- Drain outlet of a bench chiller, through which users empty the bath into a tray.
- Mounts in a 1 mm steel panel, axis level. The hole is 16.3 mm in diameter with a flat 7.15 mm below its centre. Behind the panel, a 1.2 mm toothed washer and an M16 × 1 nut, 8 mm thick, hold it.
- Inside the cabinet, a brass elbow with an R1/8 taper thread, 8 mm long and sealed with tape, brings the coolant. Its waterway is 6 mm.
- Outside, a hand-tightened M16 × 1 cap, 22 mm in diameter, closes it. A flat rubber disc lies 7.5 mm inside the cap's mouth and is to be squeezed 0.3 mm.
- With its cap it may stand out 25 mm from the panel.
- Water or glycol mix; the bath above gives about 0.05 bar.
- 400 a year.

Both the cap and the elbow try to turn this part in its panel, so the shank is keyed as well as clamped. A flat milled 7 mm from the axis fits the hole's flat. I turn the rest from acetal bar, which does not corrode in glycol and is ample for 0.05 bar.

The M16 × 1 shank is 12 mm long. Panel, washer and nut take 10.2 mm of it. A flange of 24 × 5 mm covers the hole from outside.

The nose is also M16 × 1, and 10 mm long. With the disc squeezed 0.3 mm, the cap's rim is still 2.2 mm from the flange, so the cap always tightens on its seal. The mouth offers the disc a flat ring 2.9 mm wide.

An 8.8 mm bore runs right through, wider than the elbow's 6 mm, so it does not slow the draining. Its inner end is tapped Rp1/8 for 10 mm, and at least 2.1 mm of wall remains under the flat.

The model, in build123d:

```python
"""Drain body. z points out of the cabinet, from the panel's outer face at z = 0; +y, where the flat lies, is down."""

import math
from build123d import *

UP = (Align.CENTER, Align.CENTER, Align.MIN)
DOWN = (Align.CENTER, Align.CENTER, Align.MAX)
FLANGE_D = 24
SHANK_D = 16
SHANK_L = 12
NOSE_L = 10
SHANK_FLAT = 7
DRAIN_FLANGE = 5
R18 = 9.728
R18_CORE = 8.8
R18_DEPTH = 10


def turned(outline):
    """A body of revolution about z from (radius, z) corners."""
    with BuildPart() as body:
        with BuildSketch(Plane.XZ):
            Polygon(*outline, align=None)
        revolve(axis=Axis.Z)
    return body.part


def shank_flat():
    with Locations((0, SHANK_FLAT + 1)):
        Box(SHANK_D, 2, SHANK_L, align=DOWN, mode=Mode.SUBTRACT)


def threaded(d, root, tip):
    """Outline of a threaded end from its shoulder to its chamfered tip."""
    return [(d / 2, root), (d / 2, tip - math.copysign(0.7, tip - root)), (d / 2 - 0.7, tip)]


bore, tip = R18_CORE / 2, DRAIN_FLANGE + NOSE_L
with BuildPart() as body:
    add(turned([(bore, tip), *threaded(SHANK_D, DRAIN_FLANGE, tip)[::-1], (FLANGE_D / 2 - 1, DRAIN_FLANGE), (FLANGE_D / 2, DRAIN_FLANGE - 1),
                (FLANGE_D / 2, 0), *threaded(SHANK_D, 0, -SHANK_L), (bore, -SHANK_L)]))
    with Locations((0, 0, -SHANK_L)):
        Cylinder(R18 / 2, R18_DEPTH, align=UP, mode=Mode.SUBTRACT)
    shank_flat()

result = body.part
```
